A thin aerial mast stands on the plastic roof of a drone's canopy. The roof alone is too weak for it, so a support is needed beneath. The datum is the mast's axis at the roof's outer crown.

1. The roof is 2 mm ASA, half-round, with 75 mm outer radius; its axis runs fore and aft.
2. The mast ends in a metal collar, 14 mm across and 8.5 mm high, whose top lies 0.5 mm below the crown. The roof has a 14.6 mm hole for it.
3. Two leads, each 1.2 mm, come down inside the mast.
4. Two 2.2 mm tapping screws, 24 and 36 mm ahead, come up from below to hold a vent on the roof. Their heads seat 5 mm below the crown.
5. An air opening begins 45 mm ahead.
6. A battery strap passes 13.8 mm below the crown.
7. A hand may knock the mast with 20 N, 162 mm above the crown.

100 a year.

The knock brings about 3.3 N m to the roof. Under a 22 mm boss alone the bond would see over 3 MPa in peel. A rigid pad of 44 x 64 mm would bring that down to about 0.16 MPa. This one bends a little, so the bond beside the boss sees more than that, but the load still spreads well beyond the boss. So the foot is a broad pad bonded under the roof.

It follows the roof's inner radius of 73 mm and is 3.5 mm thick. It reaches 42 mm ahead of the mast, short of the air opening, so it also takes in both vent screws. Their 2.5 mm holes have seats for the heads.

At the mast a 22 mm boss holds the collar in a 14.3 mm socket. A 1 mm floor sets the collar's height, and a 4 mm hole in it passes the leads. The lowest point is 10 mm below the crown, clear of the strap.

The curved pad, boss and seats come in one piece from powder-printed PA12, without a tool. The collar's socket and the bond round the boss are the places to load-test.

CAD program (build123d, mm):

```python
"""Mast foot. Bonded under the roof, where it spreads the mast's moment.
The brief's datum, the mast's axis at the roof's outer crown, is at (0, 53, 338); ahead is -Y and up is +Z."""

from build123d import *

SMALL_CLEAR = 2.5
PRINT_PLAY = 0.3
HUB_CORNER = 4
CANOPY_R = 75
CANOPY_MID = 263
SHELL_T = 2
ROOF_Z = CANOPY_MID + CANOPY_R
VENT_SCREW_Y = (17, 29)
MAST_D = 6
MAST_WALL = 1
MAST_Y = 53
MAST_Z = 329
MAST_FOOT, MAST_FOOT_Y, MAST_FOOT_T, VENT_SCREW_Z, MAST_BOSS, FERRULE = (44, 64), 43, 3.5, 333, 22, (14, 8.5)
BASE = (Align.CENTER, Align.CENTER, Align.MIN)
TOP = (Align.CENTER, Align.CENTER, Align.MAX)

with BuildPart() as foot:
    with BuildSketch(Plane.XY.offset(MAST_Z - 1)):
        with Locations((0, MAST_FOOT_Y)):
            RectangleRounded(*MAST_FOOT, 2 * HUB_CORNER)
    extrude(amount=ROOF_Z - MAST_Z)
    with Locations((0, 0, CANOPY_MID)):
        Cylinder(CANOPY_R - SHELL_T, 4 * MAST_Y, rotation=(90, 0, 0), mode=Mode.INTERSECT)
        Cylinder(CANOPY_R - SHELL_T - MAST_FOOT_T, 4 * MAST_Y, rotation=(90, 0, 0), mode=Mode.SUBTRACT)
    with Locations((0, MAST_Y, MAST_Z - 1)):
        Cylinder(MAST_BOSS / 2, ROOF_Z - SHELL_T - MAST_FOOT_T / 2 - MAST_Z + 1, align=BASE)
        Hole(MAST_D / 2 - MAST_WALL)
    with Locations((0, MAST_Y, MAST_Z)):
        Cylinder((FERRULE[0] + PRINT_PLAY) / 2, MAST_BOSS, align=BASE, mode=Mode.SUBTRACT)
    with Locations(*[(0, y, VENT_SCREW_Z) for y in VENT_SCREW_Y]):
        Cylinder(SMALL_CLEAR / 2, MAST_BOSS, mode=Mode.SUBTRACT)
        Cylinder(SMALL_CLEAR, MAST_FOOT_T, align=TOP, mode=Mode.SUBTRACT)

result = foot.part
```
